A 2 mm steel pin carries two gears of a servo, and its foot has to stand firmly in a glass-filled nylon plate 2.8 mm thick. This part joins the two. The plate has a 5 mm through-hole, entered from below. The pin's foot is 2.01 mm across and is pressed in from above, level with the plate's underside. At stall the pin pushes sideways with about 230 N. The lower gear turns at 5,400 rpm in grease, with its end face 3.05 mm above the plate's underside, and must not rub on the plastic. One goes into each of 20,000 servos a year.

Pressed straight into the nylon, the pin would load it with 230 / (2 × 2.8) = 41 MPa. A 5 mm bush spreads that to 16 MPa, leaving aside the pin's tilt.

I turn it from C360 brass, which cuts fast and runs well against the steel gear. The outside is 5.04 mm over a straight knurl, 0.04 mm tight in the plate. The bore is reamed to 2.00 mm, so the pin's foot is a press fit.

At 3.0 mm long it stands 0.2 mm above the plate and forms the gear's thrust face, with 0.05 mm of end play. Outer chamfers of 0.2 mm at both ends guide it into the plate, and a countersink at the top guides the pin.

CAD program (CadQuery, mm):

```python
"""Deck bush."""

import cadquery as cq

EDGE_BREAK = 0.2
DECK_T = 2.8
BORE = 2
BUSH_L = 2.2
BUSH_SEAT_H = 2
KNURL = 0.04
DECK_BUSH_D, DECK_BUSH_L = 5, DECK_T + BUSH_L - BUSH_SEAT_H
outside = DECK_BUSH_D + KNURL
length = DECK_BUSH_L

bush = (
    cq.Workplane("XY")
    .circle(outside / 2)
    .extrude(length)
    .edges("%CIRCLE")
    .chamfer(EDGE_BREAK)
    .faces(">Z")
    .workplane(origin=(0, 0, length))
    .cskHole(BORE, BORE + 2 * EDGE_BREAK, 90)
)

result = bush
```
